- Carries the three planets of a gearbox's first stage and drives the second stage's sun gear. It has no bearing of its own.
- Datum: axis and front face, where a thrust washer runs.
- The driven sun (36 teeth, module 0.9) enters from the front. Its teeth run on as a spline cut down to 33.06 across and 5.5 long, to be held tight.
- Planets: 42.3 across, 12 wide, on a 28.35 mm radius at 120°, with a 1 mm washer at each end and 0.2 end play. Their pins are 15.99 × 25, starting at the datum.
- An 18 mm sun reaches in from behind, to 6.6 from the datum.
- A plate closes the rear at 20.2, with three M5 screws on a 68 circle, midway between pins.
- Ring gear teeth surround it at 95.4 across.
- Torque: 64 N·m, 190 for one second, at 429 rpm.
- 2,000 a year.

The carrier starts as toughened 42CrMo4 bar, turned to 83 across, so nothing has to be hardened and no hole moves afterwards. Gates, pin holes and screw threads are cut in one set-up, which keeps the planets evenly spaced.

The gates are 45 wide and clear the planets by 1.35 a side. They leave a 6 mm base and three posts 14.2 high: planet 12, washers 2, end play 0.2. The end plate screws down on the posts, so their height sets that play.

The pin holes are 15.96, a 0.03 press, and run right through, so a pin can be pressed flush with the front.

The middle is bored to 31, then broached to take the sun's spline. It grips the tips by 0.06 and drives by the flanks. At the peak these see 190/(0.016 × 36) = 330 N each on 1 × 5.5 mm, or 60 MPa.

CAD program (build123d, mm):

```python
"""First carrier. Its plate is screwed down on three posts, whose height sets the planets' end play."""

from math import acos, cos, degrees, dist, pi, radians, sin, tan
from build123d import *

PRESS = 0.03  # the planet pins in their holes
END_PLAY = 0.1
PITCH = {3: 0.5, 4: 0.7, 5: 0.8, 6: 1, 8: 1.25, 10: 1.5, 12: 1.5}
CORE = {3: 2.5, 4: 3.3, 5: 4.2, 6: 5, 8: 6.8, 10: 8.5, 12: 10.5}
DRILL_POINT = 140
OUTPUT_BEARING = (35, 72, 17, 43.5)  # 6207-2RS C3
CARRIER_BEARING = (50, 72, 12, 56.5)  # 6910-2Z C3, on the output shaft, which is also the second stage's carrier
MODULE, PRESSURE_ANGLE = 0.9, 20
THINNING = 0.02
RING_TEETH = 108
INPUT_SUN_TEETH, INPUT_PLANET_TEETH = 18, 45
OUTPUT_SUN_TEETH = 36
OUTPUT_RATIO = 1 + RING_TEETH / OUTPUT_SUN_TEETH
INPUT_ORBIT = MODULE * (INPUT_SUN_TEETH + INPUT_PLANET_TEETH) / 2
PLANET_ANGLES = (0, 120, 240)
INPUT_FACE, OUTPUT_FACE = 12, 20
NEEDLE_CAGE = (16, 22)  # K16x22x12 and K16x22x20, with needles of 3: L10 is 120,000 and 40,000 hours at the rated load
PIN_D = NEEDLE_CAGE[0] - 0.01
PIN_HOLE, PIN_LEAD_IN = PIN_D - PRESS, 0.3
WASHER_T = 1
OUTER_BEARING_AT, SPACER_L = -1.5, 14
HOUSING_CLIP_AT = OUTER_BEARING_AT + OUTPUT_BEARING[2]
INNER_BEARING_AT = HOUSING_CLIP_AT + SPACER_L
JOURNAL_END = INNER_BEARING_AT + CARRIER_BEARING[2]
OUTPUT_ANGLE = 195
CARRIER_D = 92
CARRIER_AT = JOURNAL_END + 1
CARRIER_T = 8
OUTPUT_PLANET_AT = CARRIER_AT + CARRIER_T + WASHER_T + END_PLAY
PLATE_AT, PLATE_T = OUTPUT_PLANET_AT + OUTPUT_FACE + END_PLAY + WASHER_T, 5
POST_SCREW = 5
POST_THREAD = 13
STAGE_WASHER_AT = PLATE_AT + PLATE_T + END_PLAY
FIRST_AT, FIRST_T, FIRST_D, FIRST_GATE_W = STAGE_WASHER_AT + WASHER_T + END_PLAY, 6, 83, 45
INPUT_PLANET_AT = FIRST_AT + FIRST_T + WASHER_T + END_PLAY
FIRST_PLATE_AT = INPUT_PLANET_AT + INPUT_FACE + END_PLAY + WASHER_T
FIRST_L = FIRST_PLATE_AT - FIRST_AT
FIRST_POST_CIRCLE, FIRST_POST_ANGLES = 68, [a + 60 for a in PLANET_ANGLES]
OUTPUT_SUN_SHANK = (33, 5.5, 0.06)
SPLINE_BORE = 31
SPLINE_PLAY = 0.02
OUTPUT_SUN_ANGLE = 180 / OUTPUT_SUN_TEETH + OUTPUT_RATIO * OUTPUT_ANGLE


def plain(d, length, chamfer=0.3):
    return [(d, 0, chamfer), (d, length, chamfer)] if d else [(0, 0), (0, length)]


def point_h(d):
    return d / 2 / tan(radians(DRILL_POINT / 2))


FIRST_CARRIER = (plain(FIRST_D, FIRST_L, 0.5), plain(SPLINE_BORE, FIRST_L, 0.5))


def chamfered(points):
    """The corners of an outline with its chamfers cut, as (diameter, z)."""
    corners = []
    for k, (d, z, *size) in enumerate(points):
        if not size:
            corners.append((d, z))
            continue
        for other in (points[k - 1], points[(k + 1) % len(points)]):
            share = size[0] / dist((d / 2, z), (other[0] / 2, other[1]))
            corners.append((d + (other[0] - d) * share, z + (other[1] - z) * share))
    return corners


def half_section(outside, inside=()):
    with BuildSketch(Plane.XZ) as sketch:
        with BuildLine():
            Polyline(*[(d / 2, z) for d, z in chamfered([*outside, *reversed(inside)])], close=True)
        make_face()
    return sketch.sketch


def polar(r, angle):
    return r * cos(radians(angle)), r * sin(radians(angle))


def circle_of(d, angles):
    return [polar(d / 2, a) for a in angles]


def holes_at(d, angles, z, into=1):
    """Mouths on a bolt circle in the plane z, with their own z to the rear (1) or the front (-1): tapped and dowel holes run along it, build123d's own holes against it."""
    return Locations(*[Plane(origin=(x, y, z), z_dir=(0, 0, into)) for x, y in circle_of(d, angles)])


def drilled_depth(size, depth):
    return depth + 3.5 * PITCH[size]


def tapped_hole(size, depth, drilled=None):
    floor = drilled or drilled_depth(size, depth)
    with BuildPart() as hole:
        revolve(half_section([(0, 0), (size, 0), (size, depth), (CORE[size], depth), (CORE[size], floor), (0, floor + point_h(CORE[size]))]), Axis.Z)
    return hole.part


def flank(teeth, radii, thicker):
    """(radius, half the tooth's angle) along an involute; below the base circle the flank is radial."""
    pitch, pressure = MODULE * teeth / 2, radians(PRESSURE_ANGLE)
    rolls = [acos(min(pitch * cos(pressure) / r, 1)) for r in radii]
    return [(r, degrees((pi * MODULE / 2 + thicker) / 2 / pitch + tan(pressure) - pressure - tan(a) + a)) for r, a in zip(radii, rolls)]


def toothed(teeth, internal=False, thicker=-THINNING):
    """A spur gear with a tooth on +x, or the toothed opening of a ring with a gap there. The roots of both are fully rounded."""
    pitch, step = MODULE * teeth / 2, 360 / teeth
    low, high, root = pitch - MODULE, pitch + MODULE, MODULE / 4
    start = max(low, pitch * cos(radians(PRESSURE_ANGLE)))
    side = flank(teeth, (start, (start + high) / 2, high), thicker)
    foot, crest = side[0][1], side[-1][1]
    with BuildLine() as tooth:
        for way in (-1, 1):
            ThreePointArc(*[polar(r, way * half) for r, half in side])
            if start > low:
                Line(polar(low, way * foot), polar(start, way * foot))
        ThreePointArc(polar(high, -crest), (high + root if internal else high, 0), polar(high, crest))
        ThreePointArc(polar(low, foot), polar(low if internal else low - root, step / 2), polar(low, step - foot))
    return Face(Wire([edge.rotate(Axis.Z, k * step) for k in range(teeth) for edge in tooth.edges()]))


def spline_opening(teeth, shank, turn=0):
    """The hole for the cut-down teeth of a sun: it grips their tips and drives by their flanks."""
    with BuildSketch() as sketch:
        add(toothed(teeth, internal=True, thicker=SPLINE_PLAY - THINNING), rotation=turn)
        Circle(shank[0] / 2, mode=Mode.INTERSECT)
    return sketch.sketch


def gates(width, z):
    """The room that a carrier leaves for its three planets; what stays between them are its posts."""
    with BuildSketch(Plane.XY.offset(z)) as sketch:
        with PolarLocations(0, len(PLANET_ANGLES)):
            Rectangle(CARRIER_D, width, align=(Align.MIN, Align.CENTER))
    return sketch.sketch


with BuildPart() as piece:
    revolve(half_section(*FIRST_CARRIER), Axis.Z)
    extrude(gates(FIRST_GATE_W, FIRST_T), FIRST_L, dir=(0, 0, 1), mode=Mode.SUBTRACT)
    extrude(spline_opening(OUTPUT_SUN_TEETH, OUTPUT_SUN_SHANK, OUTPUT_SUN_ANGLE), FIRST_T, dir=(0, 0, 1), mode=Mode.SUBTRACT)
    with holes_at(2 * INPUT_ORBIT, PLANET_ANGLES, FIRST_T):
        CounterSinkHole(PIN_HOLE / 2, PIN_HOLE / 2 + PIN_LEAD_IN, FIRST_T, counter_sink_angle=90)
    with holes_at(FIRST_POST_CIRCLE, FIRST_POST_ANGLES, FIRST_L, into=-1):
        add(tapped_hole(POST_SCREW, POST_THREAD), mode=Mode.SUBTRACT)

result = piece.part
```
